Please design the rear half of the sealed core of a rolling dog toy, 50,000 a year. Datum: middle of the toy on its wheel axis, x to the toy's left, y up, z rearward.

- The front half meets it at z = 0, its rim rebated 0.92 deep over the inner 0.77 mm. It has screw bosses at (±51.4, ±9.3).
- Gearbox noses, radius 6.25 tapering 1°, run from |x| = 44.4 to 55. Each brings 75 N when a dog stands on the toy.
- The gearboxes' outer faces are at |x| = 44.4. The keel under them has its top at y = −8.4 and its ends at |x| = 46.9. The shell keeps both in place.
- The wheel hubs turn round the noses from |x| = 50.6 outward, with a radius of 12.4 free inside. Their tyres pull off by hand, the left one before the cover.
- Motor tops are at y = 3.55. A 42 × 20 × 6.5 cell lies above them.
- The circuit board's back is at z = −10.7, with 2 mm holes at (±25.3, 6.6).
- A sleeve-like cover slides on from the left and ends at x = ±46.25. Its bore radius is 17.2 at x = 0, widening to 21.45 at x = −38. A rear rib, 17.65 from the axis, ends square at its left end.

You must hold the cover both ways and release it with one finger. Drool must stay out.

The cover needs a fixed stop at one end and something that gives at the other, so I mould both into a PC shell. PC stands the bending of a snap tongue. The wall is 1.5 mm. The left half is a plain 17 mm radius that passes the cover's waist, and the right half flares with the bore.

The stop stands 0.1 mm off the cover's right end. At the left, a tongue 8 wide and 2 thick at its middle carries a square barb 19.2 mm from the axis, which overlaps the rib by 1.55 mm. Pressing it clear takes 3 × 2300 × 4.3 × 1.55 / 22.35³, about 4 N. The pocket under the tongue is blind, so drool stops there. A slide from the left end forms it.

A shelf at y = 4.4 clears the motors and carries the cell. Two posts end at the board's back. Half sleeves hold the noses, and a lip 0.65 thick enters the front half's rebate along both sides. Sealant there, across the end walls and round the noses closes the joint.

The part in CadQuery (millimetres):

```python
"""Rear shell. Its +X is the toy's left."""

import math
import cadquery as cq

DRAFT, RIB_DRAFT, CORNER_R = 1, 0.5, 0.4
NECK_END = 46.25
MOUTH_X = 38
CORE_R, FLARE_R, CORE_WALL, CORE_HALF, CORE_END_WALL = 17, 21.2, 1.5, 48.5, 1.3
CORE_LEAD = (1.4, 0.8)
LAP_T = 0.65
LAP_H = 0.8
COLLAR_TO, COLLAR_R = 54.3, 7.5  # the half sleeves that shut in each gearbox nose
END_RIB_ZS, END_RIB_T, END_RIB_GAP = (10, -7.75), 1, 0.15  # they hold the drives endwise; the lower ones lie over the keel and keep it from turning
EAR_X = 51.4
EAR_Z = 9.3
EAR_T = 2.4
EAR_BOSS_D = 4.8
SHELF_Z, SHELF_T = 4.4, 1
POST_X, POST_Z, POST_D = 25.3, 6.6, 3.8
CATCH_ROOT = 24
CATCH_TIP = 50
CATCH_W = 8
CATCH_T = 2
CATCH_SLOT = 1
CATCH_FLOOR, CATCH_WALL = 12.35, 1.2  # the blind pocket under the catch
BARB_R, BARB_W = 19.2, 5
STOP_L, STOP_R, COVER_PLAY = 1.4, 22.8, 0.1
MOTOR_X = 29.5
CASE_H = 13.5
LID_T = 1.4
NOSE_R, NOSE_END = 6.25, 55  # the gearbox nose: radius at its root, and where it ends
SMALL_PILOT = 1.4
SMALL_DEPTH = 5.6
SHELL_CLEAR = 2.5
BOARD_Y = -10.7
LID_X = MOTOR_X + CASE_H


def slope(angle):
    return math.tan(math.radians(angle))


def widening_block(center, length, width, height):
    """A block on its base centre, whose sides lean outward by the rib draft."""
    growth = 2 * height * slope(RIB_DRAFT)
    return (
        cq.Workplane("XY", origin=center)
        .rect(length, width)
        .workplane(offset=height)
        .rect(length + growth, width + growth)
        .loft()
    )


def core_outline(inset=0, right=1, lead=False):
    """Half the core's length section, drawn in by inset. right is the sign of X at the toy's right end."""
    end, radius, flare = CORE_HALF + 1, CORE_R - inset, FLARE_R - inset
    outline = cq.Workplane("XY").moveTo(-right * end, 0)
    if lead:
        outline = outline.lineTo(-right * end, radius - CORE_LEAD[1] * (1 + 1 / CORE_LEAD[0]))
        outline = outline.lineTo(right * (CORE_LEAD[0] - CORE_HALF), radius)
    else:
        outline = outline.lineTo(-right * end, radius)
    return (
        outline.lineTo(0, radius)
        .tangentArcPoint((right * MOUTH_X, flare), relative=False)
        .lineTo(right * end, flare)
        .lineTo(right * end, 0)
        .close()
    )


def core_form(inset=0, right=1, lead=False):
    return core_outline(inset, right, lead).revolve(360, (0, 0, 0), (1, 0, 0))


def half_core(inset, half, right, lead=False):
    """Half the core's form, with drafted ends."""
    return (
        cq.Workplane("XY")
        .rect(2 * half, 4 * FLARE_R)
        .extrude(FLARE_R + 1, taper=RIB_DRAFT + 0.1)
        .intersect(core_form(inset, right, lead))
    )


def lap(inset, half, right):
    """A plate under the joint face, its outline drawn in by inset."""
    return (
        core_outline(inset, right)
        .extrude(-LAP_H)
        .mirror("XZ", union=True)
        .intersect(cq.Workplane("XY").box(2 * half, 4 * FLARE_R, 4 * LAP_H))
    )


def half_shell(right):
    """What both shells have: wall, end walls, and the half sleeves with their ears."""
    root, rib_edge = CORE_HALF - CORE_END_WALL / 2, LID_X + LID_T + END_RIB_GAP + CORE_R * slope(RIB_DRAFT) / 2

    ears = (
        cq.Sketch()
        .rect(COLLAR_TO - root, 2 * EAR_Z + EAR_BOSS_D + 0.4)
        .vertices(">X")
        .fillet(EAR_BOSS_D / 2)
    )
    collar = (
        cq.Workplane("YZ", origin=(root, 0, 0))
        .circle(COLLAR_R)
        .extrude(COLLAR_TO - root, taper=DRAFT)
        .intersect(
            cq.Workplane("XY")
            .rect(2 * COLLAR_TO, 4 * COLLAR_R)
            .extrude(COLLAR_R + 1, taper=DRAFT)
        )
        .union(
            cq.Workplane("XY", origin=((root + COLLAR_TO) / 2, 0, 0))
            .placeSketch(ears)
            .extrude(EAR_T, taper=DRAFT)
        )
    )

    room = (
        half_core(CORE_WALL, CORE_HALF - CORE_END_WALL, right)
        .edges()
        .filter(lambda e: abs(e.Center().x) > LID_X + LID_T and e.Center().z > 1)
        .fillet(CORNER_R)
    )
    for y in END_RIB_ZS:
        for side in (-1, 1):
            room = room.cut(widening_block((side * (rib_edge + CORE_R / 2), y, 0), CORE_R, END_RIB_T, FLARE_R))

    return (
        half_core(0, CORE_HALF, right, lead=True)
        .cut(room)
        .union(collar)
        .union(collar.rotate((0, 0, 0), (0, 0, 1), 180))
        .cut(nose_seats())
    )


def nose_seats():
    root = NOSE_R + 0.02 + slope(DRAFT)
    return (
        cq.Workplane("YZ", origin=(LID_X + LID_T - 1, 0, 0))
        .circle(root)
        .extrude(NOSE_END - LID_X, taper=DRAFT)
        .mirror("YZ", union=True)
    )


def catch_room(beyond=CORNER_R):
    """The blind pocket under the catch, open toward the left end."""
    length = CATCH_TIP - CATCH_ROOT + beyond
    width, height = CATCH_W + 2 * (CATCH_SLOT + CORNER_R), CORE_R - CATCH_T - CATCH_FLOOR
    growth = length * slope(RIB_DRAFT)
    inner = cq.Sketch().rect(width, height).vertices().fillet(CORNER_R)
    outer = cq.Sketch().rect(width + 2 * growth, height + 2 * growth).vertices().fillet(CORNER_R + growth)
    return (
        cq.Workplane("YZ", origin=(CATCH_ROOT, 0, CATCH_FLOOR + height / 2))
        .placeSketch(inner, outer.moved(cq.Location(cq.Vector(0, 0, length))))
        .loft()
        .faces("<X")
        .edges()
        .fillet(CORNER_R - 0.05)
    )


def catch_housing(wall):
    """The pocket's outside, with walls of this thickness."""
    return (
        cq.Workplane("XY", origin=(CATCH_ROOT - wall + CATCH_TIP / 2, 0, CATCH_FLOOR - wall - 0.2))
        .rect(CATCH_TIP, CATCH_W + 2 * (CATCH_SLOT + CORNER_R + wall + 0.1))
        .extrude(CORE_R, taper=DRAFT * -1 if DRAFT < 0 else -DRAFT)
        if False
        else widening_housing(wall)
    )


def widening_housing(wall):
    width, growth = CATCH_W + 2 * (CATCH_SLOT + CORNER_R + wall + 0.1), 2 * CORE_R * slope(DRAFT)
    return (
        cq.Workplane("XY", origin=(CATCH_ROOT - wall + CATCH_TIP / 2, 0, CATCH_FLOOR - wall - 0.2))
        .rect(CATCH_TIP, width)
        .workplane(offset=CORE_R)
        .rect(CATCH_TIP + growth, width + growth)
        .loft()
    )


stop = (
    cq.Workplane("XY")
    .rect(STOP_L, 4 * STOP_R)
    .extrude(STOP_R + 1, taper=RIB_DRAFT)
    .intersect(
        cq.Workplane("YZ")
        .circle(STOP_R)
        .circle(FLARE_R - CORE_WALL / 2)
        .extrude(STOP_L, both=True)
    )
)

shelf_h = FLARE_R - BOARD_Y
shelf = widening_block((0, SHELF_Z, BOARD_Y), 2 * POST_X + 1, SHELF_T, shelf_h)
for x in (-POST_X, POST_X):
    shelf = shelf.union(
        cq.Workplane(obj=cq.Solid.makeCone(POST_D / 2, POST_D / 2 + shelf_h * slope(RIB_DRAFT), shelf_h, cq.Vector(x, POST_Z, BOARD_Y)))
    )
shelf = (
    shelf.union(catch_housing(CATCH_WALL).intersect(half_core(0, CORE_HALF - CORE_END_WALL / 2, -1)))
    .intersect(core_form(CORE_WALL / 2, -1))
    .cut(
        cq.Workplane("XY", origin=(0, 0, BOARD_Y))
        .pushPoints([(-POST_X, POST_Z), (POST_X, POST_Z)])
        .circle(SMALL_PILOT / 2)
        .extrude(SMALL_DEPTH)
    )
)

face = NECK_END + COVER_PLAY
barb = (
    cq.Workplane("XY")
    .polyline([(face, 0), (face, BARB_R), (CATCH_TIP - 1, BARB_R), (CATCH_TIP, BARB_R - 1), (CATCH_TIP, 0)])
    .close()
    .revolve(360, (0, 0, 0), (1, 0, 0))
    .intersect(
        cq.Workplane("XY", origin=(0, 0, CORE_R - CATCH_T))
        .rect(3 * CATCH_TIP, BARB_W)
        .extrude(BARB_R, taper=DRAFT)
    )
)

lip = CORE_HALF - CORE_END_WALL - 0.3
shell = (
    half_shell(-1)
    .union(shelf)
    .union(lap(CORE_WALL - LAP_T, lip, -1).cut(lap(CORE_WALL, CORE_HALF, -1)))
    .cut(
        cq.Workplane("XY")
        .rarray(2 * EAR_X, 2 * EAR_Z, 2, 2)
        .circle(SHELL_CLEAR / 2)
        .extrude(EAR_T)
    )
    # the cover lies between a stop and the square barb of a springy tongue, which a finger presses once the left tyre is off
    .union(stop.translate((-NECK_END - COVER_PLAY - STOP_L / 2, 0, 0)))
    .union(barb)
    .cut(catch_room())
)
slot_growth = 2 * (CATCH_T + 1) * slope(DRAFT)
for side in (-1, 1):
    shell = shell.cut(
        cq.Workplane("XY", origin=(CATCH_ROOT + CORNER_R + CATCH_TIP / 2, side * (CATCH_W + CATCH_SLOT) / 2, CORE_R - CATCH_T - 1))
        .slot2D(CATCH_TIP, CATCH_SLOT)
        .workplane(offset=CATCH_T + 1)
        .slot2D(CATCH_TIP + slot_growth, CATCH_SLOT + slot_growth)
        .loft()
    )

result = shell
```
